Background: a 40 kg robot on wheels has two fixed legs at its front. When somebody pushes it forward, each leg's foot touches the floor and must let it slide instead of tripping. Design that foot.

- The leg is a 25 mm rod, and its flat end is 18.5 mm over the floor, with an M5 thread up its axis.
- The sole must be 6 mm over the floor.
- The floor is tile, wiped daily.
- The robot drives up ramps of 1 in 12. The front wheels touch the ramp 80 mm behind the leg's axis, so the foot meets the slope first and has to ride up it.
- A loose skirt hem, 20 mm over the floor, can swing in until it touches the leg; the foot must not catch it.
- Worst load: 400 N, straight down.
- Quantity: 400 a year.

Low friction matters more than strength here, so the foot is PTFE, turned from bar. It is 12.5 mm high, which fills the space between the leg and the 6 mm clearance.

A diameter of 42 mm spreads the load. The flat sole, 36 mm across less the screw's pocket, has about 940 mm², so 400 N gives 0.4 MPa when it lies flat. Against the leg's end it is then about 0.9 MPa, still low enough for a soft plastic. But the robot has to tip by up to 3.5° (6 mm in 80 + 18) before the foot touches, so it lands on the sole's front edge. PTFE yields at about 10 MPa, so this edge is pressed flat until some 40 mm² carry the 400 N. That is a strip 3 mm wide and a dent of up to about 0.2 mm, with which the foot still slides. This load stands about 16 mm off the axis, outside the leg's radius of 12.5 mm, so it also prises the foot against its screw. With 10 MPa at the leg's front rim, the screw is pulled with about 330 N, which is 10 MPa on the 33 mm² under its head too. The PTFE can therefore give at both places, until the foot has tilted on the leg by 3.5° at most and its sole lies flat. It still slides, but can sit loose after a hard push, and its screw must then be tightened again.

At the foot of a ramp the slope has risen (80 + 18) / 12 = 8.2 mm at the sole's front edge, 2.2 mm above the sole. The sole's front edge therefore touches the slope 26 mm of travel before the wheels do, and slides up it. A 3 mm bevel all round blunts this edge to 135°, so that it doesn't dig in, and the foot needs no set direction. Above a short rim the top slopes in to the leg's 25 mm. The hem therefore has 8 mm of air over the rim.

One M5 screw holds it. The head sits in a pocket 7.5 mm deep, clear of the floor, and 5 mm of PTFE remains under it. PTFE creeps from under a tight head, and a plain screw then works loose and can drop the foot. So the screw must have a nylon patch on its thread, and is tightened only until the foot sits firm.

The part in CadQuery (millimetres):

```python
"""Toe. Its bevelled edge rides up a ramp's foot, and the hem passes over its sloping top. The sole lies on z = 0, which is 6 mm over the floor."""

import cadquery as cq

CLEAR = {3: 3.4, 4: 4.5, 5: 5.5, 6: 6.6, 8: 9}
PLATE_T = 5
SKID_STEP = 6
SKID_CLEAR = 6
SKID_PAD_T = 1.5
SKID_Z = SKID_CLEAR + SKID_PAD_T
LEG_D = 25
LEG_Z = SKID_Z + SKID_STEP + PLATE_T
TOE_D, TOE_H, TOE_BEVEL, TOE_POCKET = 42, LEG_Z - SKID_CLEAR, 3, (10, 7.5)

pocket, depth = TOE_POCKET
toe = (
    cq.Workplane("XZ")
    .moveTo(pocket / 2, 0)
    .lineTo(TOE_D / 2 - TOE_BEVEL, 0)
    .lineTo(TOE_D / 2, TOE_BEVEL)
    .lineTo(TOE_D / 2, 2 * TOE_BEVEL)
    .lineTo(LEG_D / 2, TOE_H)
    .lineTo(CLEAR[5] / 2, TOE_H)
    .lineTo(CLEAR[5] / 2, depth)
    .lineTo(pocket / 2, depth)
    .close()
    .revolve(360, (0, 0, 0), (0, 1, 0))
)

result = toe
```
